A servo rotor turning at 3000 rpm has surface magnets that end level with its 48 mm steel core, and at each end it needs a part that backs up the magnets and gives the balancing machine's operator somewhere to add mass. It sits on a 26.03 mm shaft seat, at one end between the core and a 29 mm collar 5 mm away, and must turn freely inside a 60 mm bore. The rotor may run 100 K above room temperature, and 10,000 of these parts are made a year.

Steel here would lead the magnets' flux round their ends, so the ring is aluminium 6061, turned from thick-walled tube. It also adds little inertia.

Aluminium grows more than the shaft when hot. On 26 mm the difference is 0.0003 mm per kelvin, or 0.03 mm over 100 K. I bore the ring to 25.97 mm, 0.06 under the seat, and half of the grip is left at that temperature. It goes on warm.

It fills the 5 mm before the collar. At 56 mm across it covers most of the magnets' ends and stays 2 mm from the bore all round. Eight 4 mm holes on a 42 mm circle take balancing putty, so mass is added without drilling a finished rotor.

The model, in OpenSCAD:

```openscad
// Balance ring.

$fn = 96;

LEAD_IN = 0.5;
POLES = 8;
CORE_BORE = 26;
CORE_FIT = 0.03;
BALANCE_D = 56;
BALANCE_T = 5;
BALANCE_PCD = 42;
BALANCE_HOLE = 4;
BALANCE_FIT = 0.06;
BALANCE_BORE = CORE_BORE + CORE_FIT - BALANCE_FIT;
eps = 0.01;

module circle_of(r, count, first = 0) {
    for (k = [0 : count - 1])
        rotate([0, 0, first + k * 360 / count])
            translate([r, 0, 0])
                children();
}

module sleeve(d, bore, length) {
    r = bore / 2;
    rotate_extrude()
        polygon([
            [r + LEAD_IN, 0],
            [d / 2 - 0.3, 0],
            [d / 2, 0.3],
            [d / 2, length - 0.3],
            [d / 2 - 0.3, length],
            [r + LEAD_IN, length],
            [r, length - LEAD_IN],
            [r, LEAD_IN]
        ]);
}

difference() {
    sleeve(BALANCE_D, BALANCE_BORE, BALANCE_T);

    // take the balancing putty
    circle_of(BALANCE_PCD / 2, POLES)
        translate([0, 0, -eps])
            cylinder(d = BALANCE_HOLE, h = BALANCE_T + 2 * eps);
}
```
